A sliding bolt holds up a small drop door and passes through a wall between lake water and dry hull. Positions in mm along its level axis, from the wall's dry face, positive into the dry side, with the bolt out.

It slides in a plastic sleeve of 8.08 bore from -6 to 9, then through an 8 x 1.5 O-ring at 10 to 12, in a groove 10.6 across. It must go in from the wet side without cutting that ring. The door's 1 mm flange stands at -9.2 to -8.2 and rests on top of the bolt with 4 N. Pushed up from below, it must snap past.

A solenoid plunger draws the bolt back 5 mm with up to 55 N; a 5 N spring returns it. The plunger has an upright slot 3 wide, from its end at 16.5 to 24.5, and a level 3 mm pin at 20.7. The pin's ends run in fixed level slots, which stop the bolt when it is out and keep it from turning. The plunger lifts off upward. Make 200 a year.

Sliding, sealing and fresh water point to brass. I use 8 mm drawn C360 bar, so the running surface is the stock diameter, polished for the O-ring. The tail is turned; ramp and tongue are milled.

The tip lies at -11.7, which is 2.5 mm past the flange. Drawn back 5 mm, it clears the flange by 1.5. The underside of the tip is cut away in a ramp 30° from the door's upward path, so the rising flange pushes the bolt back. A 0.8 mm land stays at the top of the tip.

For assembly the tail is 6.8 mm in diameter and passes the O-ring without touching it. A cone at 20° to the axis then opens the ring to 8 mm. With the bolt out, the full diameter still runs more than 1 mm past the seal.

The end is an upright tongue 2.8 thick, for the 3 mm slot, with a 3.1 mm hole for the pin. Upright, it lets the plunger lift off once the pin is out.

CAD program (build123d, mm):

```python
"""Rear bolt, along z from its tip, which lies at -11.7 from the wall's dry face; +x is its underside."""

import math
from collections import namedtuple
from build123d import *

BOLT_D = 8
BOLT_TIP = -11.7
BOLT_LAND = 0.8
RAMP = 30
STROKE = 5
TAIL_D, LEAD_IN = 6.8, 20  # a bolt's tail passes its O-ring without touching, and a cone opens the ring
PLUNGER_S = 16.5
Solenoid = namedtuple("Solenoid", "length width height steel axis plunger eye nose spring wire screw holes")  # open frames in their catalogue sizes
SOLENOIDS = {"Main": Solenoid(50, 36, 31, 2, 16.8, 12, 4, 11, 8, 0.8, 4, 28), "Rear": Solenoid(39, 28, 24, 1.6, 13.1, 10, 3, 9, 7, 0.6, 3, 20)}
SIDES = (1, -1)
ON_BASE = (Align.CENTER, Align.CENTER, Align.MIN)


def places(u):
    """A solenoid's eye, its spring clip, and the face and the middle of its frame along the bolt, with the current off."""
    face = PLUNGER_S + u.nose + u.spring + STROKE
    return PLUNGER_S + u.nose / 2 - 0.3, PLUNGER_S + u.nose, face, face + u.length / 2


def bolt_sizes(u):
    """From the tip: the tongue's root, its eye and its end; then its thickness."""
    eye = places(u)[0] - BOLT_TIP
    return PLUNGER_S - 1 - BOLT_TIP, eye, eye + 3.5, 0.3 * u.plunger - 0.2


def lead_in(u):
    """From the tip: where the cone that opens the O-ring begins and ends."""
    end = bolt_sizes(u)[0] - 0.5
    return end - (BOLT_D - TAIL_D) / 2 / math.tan(math.radians(LEAD_IN)), end


u = SOLENOIDS["Rear"]

(root, eye, length, tongue), (full, neck) = bolt_sizes(u), lead_in(u)
with BuildPart() as bar:
    with BuildSketch(Plane.XZ):
        Polygon((0, 0), (BOLT_D / 2, 0), (BOLT_D / 2, full), (TAIL_D / 2, neck), (TAIL_D / 2, length), (0, length), align=None)
    revolve(axis=Axis.Z)
    with BuildSketch(Plane.XZ):
        Polygon((BOLT_LAND - BOLT_D / 2, 0), (BOLT_D, 0), (BOLT_D, (1.5 * BOLT_D - BOLT_LAND) * math.tan(math.radians(RAMP))), align=None)
    extrude(amount=BOLT_D, both=True, mode=Mode.SUBTRACT)
    with Locations(*[(0, s * (tongue + BOLT_D) / 2, root) for s in SIDES]):
        Box(BOLT_D, BOLT_D, length - root, align=ON_BASE, mode=Mode.SUBTRACT)
    with Locations(Location((0, 0, eye), (90, 0, 0))):
        Cylinder(u.eye / 2 + 0.05, BOLT_D, mode=Mode.SUBTRACT)

result = bar.part
```
